A tracked carrier's tow hitch is bolted to a rear wall of 1.9 mm sheet. This part sits inside the hull's left rear corner and passes the hitch's pull into the side wall, also 1.9 mm.

Take the inside corner of the walls as datum, at the height of the lower hitch bolt.
- Two M12 hitch bolts come through the rear wall, 19.1 mm from the side wall, at heights 0 and 156 mm. Their nuts bear on this part and need spanner room.
- The side wall has 6.6 mm holes for M6 x 8 button screws, put in from outside. Five are 38.1 mm from the rear wall, at heights -18, 10, 38, 66 and 94 mm; two are 13.1 mm from it, at 77 and 174 mm.
- Rearward pull: 1,650 N in all, up to 1,000 N of it on the upper bolt.
- The corner is free from -70 to 195 mm.
- No one can hold nuts behind the side screws.
- 100 a year.

The pull has to turn a corner, from bolts in one wall to screws in the other, so rolled angle is the natural stock. I saw 216 mm of 50.8 x 38.1 x 4.76 mm S235 angle, which covers all nine holes and stays inside the free height.

The long leg goes on the side wall, because the outer screw column stands 38.1 mm from the corner and needs 12.7 mm of edge beyond it. The short leg takes the hitch bolts in 13.5 mm holes. Their nuts clear the long leg by about 4 mm.

The side holes are tapped M6 straight into the leg, which gives nearly five pitches of thread and needs no loose nuts. Seven screws share 1,650 N, or 236 N each on average. With 1,000 N on the upper bolt the pull's line lies 32 mm above the middle of the screws, so the top one takes about 475 N. That presses on the 1.9 mm wall with 475 / (6 x 1.9) = 42 MPa, which is little. If 40 mm of the short leg's length resists the upper bolt, bending is 1,000 x 14.3 / (40 x 4.76² / 6) = 95 MPa, well below yield.

The part in CadQuery (millimetres):

```python
"""Left corner angle, drawn upside down.

The origin is in the corner of the walls, 78 mm above the lower hitch bolt. X runs forward from the rear wall, Y inward from the side wall, and Z down.
"""

import cadquery as cq

HULL_SHEET = 1.9
LIGHT_PLATE = 4.76
CLEAR = {3: 3.4, 4: 4.5, 5: 5.5, 6: 6.6, 8: 9, 10: 11, 12: 13.5, 16: 17.5}
HULL_REAR = -712
HULL_OUT = 255
HULL_IN = HULL_OUT - HULL_SHEET
DUCT_SCREW_Z = 464
HITCH_BOLT_OUT, HITCH_BOLT_Z = 234, (290, 446)
ANGLE_LONG, ANGLE_SHORT, ANGLE_Z = 50.8, 38.1, (260, 476)
ANGLE_SCREWS = [(-672, 272 + 28 * k) for k in range(5)] + [(-697, 367), (-697, DUCT_SCREW_Z)]


def pegs(diameter, depth, plane, points):
    """Round bodies that start on a plane and run along its normal: bosses, or holes if they are subtracted."""
    return cq.Workplane(plane).pushPoints(points).circle(diameter / 2).extrude(depth)


ANGLE_MID = sum(ANGLE_Z) / 2
ANGLE_TAPS = [(x - HULL_REAR - HULL_SHEET, z - ANGLE_MID) for x, z in ANGLE_SCREWS]
ANGLE_BOLTS = [(HULL_IN - HITCH_BOLT_OUT, z - ANGLE_MID) for z in HITCH_BOLT_Z]
way = -1

angle = (
    cq.Workplane("XY")
    .polyline([
        (0, 0),
        (ANGLE_LONG, 0),
        (ANGLE_LONG, LIGHT_PLATE),
        (LIGHT_PLATE, LIGHT_PLATE),
        (LIGHT_PLATE, ANGLE_SHORT),
        (0, ANGLE_SHORT),
    ])
    .close()
    .extrude(ANGLE_MID - ANGLE_Z[0], both=True)
    .cut(pegs(6, -LIGHT_PLATE, "XZ", [(x, way * z) for x, z in ANGLE_TAPS]))
    .cut(pegs(CLEAR[12], LIGHT_PLATE, "YZ", [(y, way * z) for y, z in ANGLE_BOLTS]))
)

result = angle
```
